This is the last straight length of a floor duct that brings power to a moving machine.
- Three cables run inside, 7, 8 and 10 mm thick, side by side 28 apart. The 10 mm one carries 400 V.
- Datum: the point on the centreline where it meets the previous length. That length is steel duct, 100 wide and 50 high with 2 mm walls, and arrives at 45°; the two are welded.
- At 590 from the datum a plastic connector closes the duct. Its ribbed plug is 96.1 × 46.1 and 24 deep, held by two 4.2 mm tapping screws from above, 50 apart and 12 behind the end.
- A steel floor lug is welded to one side at 520.
- A rail crosses above, its underside 72 over the floor.
- People may step on it. Indoor plant floor, wet cleaning.
- 40 a year.

The duct has to match its neighbour and grip the plug, so stock hollow section 100 × 50 × 2 does both: its inside is 96 × 46, a 0.1 mm press for the plug's ribs, and about 0.2 once the zinc is on. That holds at nominal size only: such section may be 0.8 mm off in width and 0.5 in height, so a plug may sit loose, held by its screws alone, or need its ribs pared. It passes 22 mm below the rail.

Each half of the 45° turn takes a 22.5° mitre, so both cut faces have the same outline and weld edge to edge. The other end is sawn square for the connector. Two 4.5 mm holes in the top wall, 12 from that end, let the tapping screws through into the plug.

S235 saws and welds easily. The duct is hot-dip galvanised after welding, which coats the inside and the weld seams too.

The duct is bare metal around a 400 V cable on a wet floor, and its connector is plastic: without an earth terminal, a damaged cable could make it live. So it has an M6 stainless steel stud, 16 long, welded to the outside of the lug's side wall at 450 from the datum, halfway up, its thread masked for the zinc bath. Plain steel, left without zinc, would rust there and spoil the contact. A 4 mm² lead joins it to the supply's protective earth, and through the welds it earths the other lengths too.

CAD program (OpenSCAD, mm):

```openscad
// Duct spur.

$fn = 96;

CLEAR_M4 = 4.5;
DUCT_W = 100;
DUCT_H = 50;
DUCT_WALL = 2;
DUCT_R = 4;
DUCT_X = -1840;
DUCT_CORNER = 70;
DUCT_MITRE = 22.5;
DUCT_END_X = -1180;
DUCT_SPUR_L = DUCT_END_X - DUCT_X - DUCT_CORNER;
PLUG_DEPTH = 24;
CONNECTOR_SCREW_SPAN = 50;
// M6, stainless steel
EARTH_STUD_X = 450;
EARTH_STUD_D = 6;
EARTH_STUD_L = 16;
eps = 0.01;

module rounded_rectangle(w, h, r) {
    offset(r) square([w - 2 * r, h - 2 * r], center = true);
}

module hollow_section(w, h, wall, r) {
    difference() {
        rounded_rectangle(w, h, r);
        rounded_rectangle(w - 2 * wall, h - 2 * wall, r - wall);
    }
}

// A length of floor duct along +X; its mitres turn it to the left.
module duct_length(length, mitred) {
    a = DUCT_W * tan(DUCT_MITRE) * mitred[0];
    b = DUCT_W * tan(DUCT_MITRE) * mitred[1];
    intersection() {
        translate([-DUCT_W, 0, 0])
            rotate([90, 0, 90])
                linear_extrude(length + 2 * DUCT_W)
                    hollow_section(DUCT_W, DUCT_H, DUCT_WALL, DUCT_R);
        linear_extrude(2 * DUCT_H, center = true)
            polygon([[-a, -DUCT_W], [length + b, -DUCT_W], [length - b, DUCT_W], [a, DUCT_W]]);
    }
}

union() {
    difference() {
        duct_length(DUCT_SPUR_L, [1, 0]);
        for (side = [-1, 1])
            translate([DUCT_SPUR_L - PLUG_DEPTH / 2, side * CONNECTOR_SCREW_SPAN / 2, DUCT_H / 2 - DUCT_WALL - eps])
                cylinder(d = CLEAR_M4, h = DUCT_WALL + 2 * eps);
    }
    // welded on the lug's side; thread masked for the zinc bath
    translate([EARTH_STUD_X, DUCT_W / 2 - eps, 0])
        rotate([-90, 0, 0])
            cylinder(d = EARTH_STUD_D, h = EARTH_STUD_L + eps);
}
```
